In each pole of a 32 A three-pole circuit breaker, a conductor joins the upper wire terminal to the magnetic coil. A 5 mm clamping screw presses on its front face with about 2,000 N, and a steel cage, 9.6 mm wide inside, pulls a wire of up to 6.4 mm against its rear face. With the point under the screw's axis as datum, the conductor passes down through a 1.4 x 8.3 mm slot in a case wall 4.7 to 5.9 mm below. It then goes forward through a passage that ends 9.4 mm below, at the arc chamber's roof. The coil's 2.4 mm copper end stands upright from 9.7 to 12.7 mm below the datum, its rear side 13.5 mm in front and its centre 4.6 mm to one side, and is joined on. A tug on the wire must not strain that joint. Yearly need: 1.5 million.

This piece carries 32 A and serves as the anvil of a screw clamp, so I make it from one strip of 1.2 mm copper, stamped and bent in a progressive die and then silver plated for the wire contact. Its loss is small: 0.0175 x 0.025 / 9.6 x 32² = 0.05 W.

Two right-angle bends take the strip from the clamp, forward over the arc chamber, and down to the coil's end, where a flat leg gives the weld its face. The inside bend radius is 1 mm.

The tongue in the clamp is 8 mm wide, which leaves 0.8 mm on each side inside the cage. Below the case wall the strip widens to 11 mm. These shoulders cannot pass the 8.3 mm slot, so the case takes a pull on the wire before the weld does. The extra width also reaches the coil's end, 4.6 mm off centre.

Three grooves, 5.5 mm long, 0.5 mm wide and 0.2 mm deep, lie across the tongue's wire face and help it grip the strands.

The model, in FreeCAD:

```python
"""Upper plate.

x points to the rear, y upward and z across the pole. The brief's datum, on the tongue's front face, is at (-11.5, 77.3, 0).
"""

import FreeCAD as App
import Part
from FreeCAD import Vector

HEIGHT = 85
SCREW_Y = 7.7
MOUTH_FRONT = -10.5
TONGUE_W, PLATE_T, PLATE_W, BEND_R, TONGUE_TIP, TONGUE_ROOT = 8, 1.2, 11, 1, 3.3, 13.55
TONGUE = MOUTH_FRONT + 0.2 - PLATE_T / 2  # its rear face stands 0.2 behind the front edge of the case's opening for the wire
SERRATIONS, SERRATION = [SCREW_Y + 2.4 * i for i in (-1, 0, 1)], (5.5, 0.5, 0.2)  # length, width, depth
COIL_X = -33
COIL_WIRE = 2.4
LEAD_HIGH = 3.8
LEAD_R = 3
LEAD_X = COIL_X + LEAD_HIGH + LEAD_R + (COIL_WIRE + PLATE_T) / 2
STEP_Y = 69  # middle of the level stretch between tongue and lead
LEAD_END = 63.5

# A strip bent along a middle line, first with sharp corners
half = PLATE_T / 2
outline = [
    (TONGUE + half, HEIGHT - TONGUE_TIP),
    (TONGUE + half, STEP_Y - half),
    (LEAD_X + half, STEP_Y - half),
    (LEAD_X + half, LEAD_END),
    (LEAD_X - half, LEAD_END),
    (LEAD_X - half, STEP_Y + half),
    (TONGUE - half, STEP_Y + half),
    (TONGUE - half, HEIGHT - TONGUE_TIP),
]
points = [Vector(x, y, -PLATE_W / 2) for x, y in outline]
part = Part.Face(Part.makePolygon(points + points[:1])).extrude(Vector(0, 0, PLATE_W))


def bend_edges(shape, corners):
    """The edges across the strip at the given corners of its outline."""
    centres = [Vector(x, y, 0) for x, y in corners]
    return [e for e in shape.Edges if any(e.CenterOfMass.distanceToPoint(c) < 0.01 for c in centres)]


# Round the inside and the outside of both bends
part = part.makeFillet(BEND_R, bend_edges(part, [outline[2], outline[6]]))
part = part.makeFillet(BEND_R + PLATE_T, bend_edges(part, [outline[1], outline[5]]))

cuts = []

# Narrow the tongue on both sides
for side in (1, -1):
    z = side * (TONGUE_W + PLATE_W) / 2
    corner = Vector(TONGUE - PLATE_T, HEIGHT - TONGUE_ROOT, z - PLATE_W / 2)
    cuts.append(Part.makeBox(2 * PLATE_T, 2 * TONGUE_ROOT, PLATE_W, corner))

# Serrations across the tongue's face
length, width, depth = SERRATION
for y in SERRATIONS:
    corner = Vector(TONGUE + PLATE_T / 2 - depth, HEIGHT - y - width / 2, -length / 2)
    cuts.append(Part.makeBox(2 * depth, width, length, corner))

result = part.cut(cuts).removeSplitter()
Part.show(result)
```
